Here is the screw that works a busbar clamp. Take the back of the copper pad as zero and measure forwards.

Tightening, the screw presses on the pad; opening, its other end bears on a seat at 19.5. It stays between the two and should float a little. A nut, M10 x 1.25 and 6 thick, travels on it with the clamp. The nut's rear face moves from 10.5 to 2, and the screw must stop it there. The clamp's legs are 16 apart, and the screw is put in from between them before the clamp goes over the pad.

The fitter turns it from the front, through a 7 mm hole in one place and an empty M8 nut in another. Torque is 8 N m, which gives up to 6 kN on half-hard copper. Dry indoor air. 30,000 yearly.

The pad is copper, so the screw needs a broad foot rather than a point. I head a foot 12 across and 2 thick on 23MnB4 wire, sink the socket into the other end, roll the thread and harden to class 10.9, then plate. On its 11 mm flat the foot presses with 63 MPa at 6 kN.

The foot also stops the nut on opening. A relief 8.4 across and 1.9 long lets the nut run right up to it. It is narrower than the 9.1 blank for the thread, so it is turned after heading, before the thread is rolled. Overall length is 19, which leaves 0.5 of float.

The key must pass an M8 thread, about 6.6 clear. A 5 mm hexagon is 5.8 over its corners and passes; a 6 mm one does not. The socket is 6 deep with a 7.5 countersink to lead the key in. Around it the thread core still has the section for 8 N m, at about 85 MPa in torsion.

CAD program (CadQuery, mm):

```python
"""Clamp screw, drawn from its socket end at z = 0 to its foot's face at z = 19, which meets the pad. It goes into the nut from between the clamp's legs. Its foot presses on the pad and stops the opening clamp."""

import math

import cadquery as cq

M10 = 10
SCREW_L, SCREW_EDGE, KEY, SOCKET_DEPTH, SOCKET_MOUTH = 17, 0.5, 5, 6, 7.5
CORE_D, RELIEF_L, FOOT_D, FOOT_H = 8.4, 1.9, 12, 2

screw = (
    cq.Workplane("XY")
    .circle(M10 / 2)
    .extrude(SCREW_L - RELIEF_L)
    .faces("<Z")
    .edges()
    .chamfer(SCREW_EDGE)
    .faces(">Z")
    .workplane()
    .circle(CORE_D / 2)
    .extrude(RELIEF_L)  # lets the nut run up to the foot
    .faces(">Z")
    .workplane()
    .circle(FOOT_D / 2)
    .extrude(FOOT_H)
    .faces(">Z")
    .edges()
    .fillet(SCREW_EDGE)
)

socket = cq.Workplane("XY").polygon(6, KEY / math.cos(math.pi / 6)).extrude(SOCKET_DEPTH)
mouth = (
    cq.Workplane("XZ")
    .polyline([(0, 0), (SOCKET_MOUTH / 2, 0), (0, SOCKET_MOUTH / 2)])
    .close()
    .revolve(360, (0, 0, 0), (0, 1, 0))
)  # leads the key in

result = screw.cut(socket).cut(mouth)
```
